- Keeps welding current out of a robot arm where the torch is clamped.
- Torch: a round shank of 32 mm, with a flat shoulder 54 mm across that rests on this part.
- Holder: a slit aluminium clamp, 36 mm bore and 22 mm thick, closed by one M5 screw. Its grip must reach the shank through this part.
- The shoulder sits 8 mm ahead of the holder's front face.
- The torch must not turn. Holder and torch each have a 4 mm steel pin, 10 mm long, 23 mm from the axis; each pin stands 4 mm out into this part.
- Open-circuit voltage about 100 V; 350 A torch, so the shank gets warm.
- Dust and spatter settle on it. 300 a year.

Heat and steady clamping pressure would make most plastics creep, so this is phenolic laminate, turned from rod.

It is a sleeve with a collar. The sleeve fills the space between the 32 mm shank and the 36 mm bore, with a 2 mm wall and 0.04 mm of play on each side. So thin a wall gives way under the clamp and passes its grip to the torch. Behind the holder it runs on for 8 mm, so dust can't easily bridge from shank to clamp.

The collar is 60 mm across and 8 mm thick. It separates the torch's shoulder from the holder and stands 3 mm out past the shoulder all round.

The pins would short the insulation if they shared one hole. Each has its own blind hole, reamed 5 mm deep from its own side, and the two lie on opposite sides of the axis, 46 mm apart.

CAD program (CadQuery, mm):

```python
"""Torch insulator. z runs forward along the torch from the holder's rear face; the holder's front face is at z = 22."""

import cadquery as cq

LEAD_IN = 0.5
SLIP = 0.04  # a spigot is this much under a bored seat
HOLDER_T = 22
HOLDER_BORE = 36
SHANK_D, INSULATOR_COLLAR = 32, (60, 8)  # the insulator keeps the welding current out of the arm
TORCH_PIN_D, TORCH_PIN_L, TORCH_PIN_R = 4, 10, 23  # one pin clocks the insulator on the holder, and the torch's own clocks it on the insulator

collar_d, collar_t = INSULATOR_COLLAR

# Spigot and collar, bored for the torch's shank
body = (
    cq.Workplane("XY", origin=(0, 0, -collar_t))
    .circle((HOLDER_BORE - SLIP) / 2)
    .extrude(collar_t + HOLDER_T)
    .faces(">Z")
    .workplane()
    .circle(collar_d / 2)
    .extrude(collar_t)
    .faces(">Z")
    .workplane()
    .hole(SHANK_D + SLIP)
)

# Lead-ins: both edges of the rear end, and the bore's front edge
body = body.faces("<Z").edges().chamfer(LEAD_IN)
body = body.faces(">Z").edges(cq.selectors.RadiusNthSelector(0)).chamfer(LEAD_IN)

# Blind pin holes in the collar's rear and front faces
rear_pin = (
    cq.Workplane("XY", origin=(0, -TORCH_PIN_R, HOLDER_T))
    .circle(TORCH_PIN_D / 2)
    .extrude(TORCH_PIN_L / 2)
)
front_pin = (
    cq.Workplane("XY", origin=(0, TORCH_PIN_R, HOLDER_T + collar_t))
    .circle(TORCH_PIN_D / 2)
    .extrude(-TORCH_PIN_L / 2)
)

result = body.cut(rear_pin).cut(front_pin)
```
